In each of six small worm drives in a prosthetic hand, an end cap closes the housing and sets how far the worm can slide along its axis. Tolerances add up to more than the 0.03 mm of float we want, so something has to go between the two faces to correct it by up to 0.06 mm either way from 0.1. The faces are 13.2 mm wide and reach 3.1 mm above the worm's axis and 6 mm below. Two M1.6 screws pass 5 mm to each side, 1.8 mm below the axis. The cap's round spigot, 7.4 mm across, enters the housing on the axis, and a gear sector passes close above. That makes 240 fitted a year.

A flat shim picked at assembly is simpler than grinding each cap. I cut it from stainless 304 foil, which holds its thickness and doesn't rust in an unsealed hand. The nominal thickness is 0.1 mm, and stock from 0.04 to 0.16 in steps of 0.02 covers the spread.

The outline follows the two faces, with 4 mm corners at the bottom, so nothing sticks out. The spigot passes through a slot 7.5 mm wide. It can't be a closed hole, because the faces end 3.1 mm above the axis and the slot's radius is 3.75; so it runs out at the top, on the sector's side. Two 1.8 mm holes let the cap's screws locate the shim, with about 0.7 mm of metal left between hole and slot. Laser cutting needs no tool for the one outline in all thicknesses.

CAD program (CadQuery, mm):

```python
"""Shim. Origin on the worm's axis, at the cap's face; X points down, away from the sector, and Z along the axis into the housing."""

import cadquery as cq

CAGE_D = 7.4
CAGE_HALF = 6.6
CAGE_WALL = 6
BELLY_R = 4
SHIM_T = 0.1
CAP_TOP = 3.1
CAP_SCREWS = (-5, 5)
CAP_SCREW_DROP = 1.8
CLEAR = {1.6: 1.8, 2: 2.3, 2.2: 2.5, 2.5: 2.9, 3: 3.4, 4: 4.5}


def cap_plate(thickness):
    return (
        cq.Workplane("XY")
        .box(CAP_TOP + CAGE_WALL, 2 * CAGE_HALF, thickness, centered=(False, True, False))
        .translate((-CAP_TOP, 0, 0))
        .edges("|Z and <X").fillet(1)
        .edges("|Z and >X").fillet(BELLY_R)
        .cut(
            cq.Workplane("XY")
            .pushPoints([(CAP_SCREW_DROP, y) for y in CAP_SCREWS])
            .circle(CLEAR[1.6] / 2)
            .extrude(thickness)
        )
    )


r = CAGE_D / 2 + 0.05
slot = (
    cq.Workplane("XY")
    .pushPoints([((r - 10) / 2, 0)])
    .slot2D(10 + r, 2 * r)
    .extrude(SHIM_T)
)

result = cap_plate(SHIM_T).cut(slot)
```
